The right side of a granulator's cabinet is a tall cover of 2 mm sheet, bent to a U that opens toward the machine's middle. Its top is still open and needs a lid.

- The U measures 210 (x = 240 to 450) by 920 (y = 0 to 920) outside, and its two bends have an outside radius of 4.
- Its upper edge is at z = 1008; the cabinet's finished height is 1010.
- Below, at x = 400, y = 32, a bracket with an M10 nut steadies the door's upper hinge. The lid must be screwed to it and take the hinge's pull, about 45 N.
- Sound-absorbing foam is stuck to its underside.
- People lay hands on it.
- 150 a year, painted with the cover.

The 2 mm between the cover's edge and the finished height sets the thickness, so this is a flat piece of 2 mm DC01, laser-cut and welded round the U. Folding a lid from the cover's own blank would save a weld, but the U's three walls can carry only one flap without corner seams, and those would have to be welded anyway.

The outline follows the cover, 210 x 920. The two outer corners are rounded by 4, like the bends below them, so no corner stands out. The two inner ones stay square.

One hole of 11 takes the M10 screw into the hinge bracket. The 45 N pull acts in the plane of the sheet, where it is stiff.

The edges are brushed to a 0.3 break before painting, because hands rest here.

The model, in build123d:

```python
"""Right cover top."""

from build123d import *

UP = (0, 0, 1)
CUT = Mode.SUBTRACT
CLEAR = {4: 4.5, 5: 5.5, 6: 6.6, 8: 9, 10: 11, 12: 13.5, 16: 17.5}  # ISO 273 clearance holes


def outline(points):
    """A sketch through corners (u, v) or (u, v, radius)."""
    with BuildSketch(mode=Mode.PRIVATE) as sketch:
        Polygon(*[p[:2] for p in points], align=None)
        for u, v, radius in (p for p in points if len(p) == 3):
            fillet(sketch.vertices().sort_by_distance((u, v, 0))[0], radius)
    return sketch.sketch


def extrude_z(sketch, z0, z1, mode=Mode.ADD):
    """A sketch in (x, y), from z0 to z1."""
    extrude(Plane.XY.offset(z0) * sketch, z1 - z0, dir=UP, mode=mode)


def drill(places, d, depth, pointed=False):
    with Locations(*places):
        Cylinder(d / 2, depth, align=(Align.CENTER, Align.CENTER, Align.MAX), mode=CUT)
        if pointed:
            with Locations((0, 0, -depth)):
                Cone(0, d / 2, 0.3 * d, align=(Align.CENTER, Align.CENTER, Align.MAX), mode=CUT)


HALF = 450
DEPTH = 920
TOP = 1010
BAY = 240  # half width of the bay between the covers
SHEET = 2
EDGE_BREAK = 0.3  # sheet blanks and open tube ends are brushed; the edge break is drawn on the pieces that a hand meets
COVER_TOP_SCREW = Pos(400, 32, TOP)


def break_edges(part, size, thick=SHEET):
    """Chamfers the outline, windows and slots of sheet or plate on both faces; 0 leaves them as cut."""
    cut, skin = [], set()
    for face in part.faces():
        lengths = [round(edge.length, 3) for edge in face.edges()]
        if thick in lengths and face.area < thick * sum(lengths) / 2:
            cut += face.edges()
        else:
            skin.update(face.edges())
    if size:
        chamfer([edge for edge in cut if edge in skin and not edge.is_closed], size)


edge_break = EDGE_BREAK
side = 1
edge_break = edge_break

corners = [(side * BAY, 0), (side * HALF, 0, 2 * SHEET), (side * HALF, DEPTH, 2 * SHEET), (side * BAY, DEPTH)]
with BuildPart() as part:
    extrude_z(outline(corners[::side]), TOP - SHEET, TOP)
    if side > 0:
        drill([COVER_TOP_SCREW], CLEAR[10], SHEET)
    break_edges(part, edge_break)

result = part.part
```
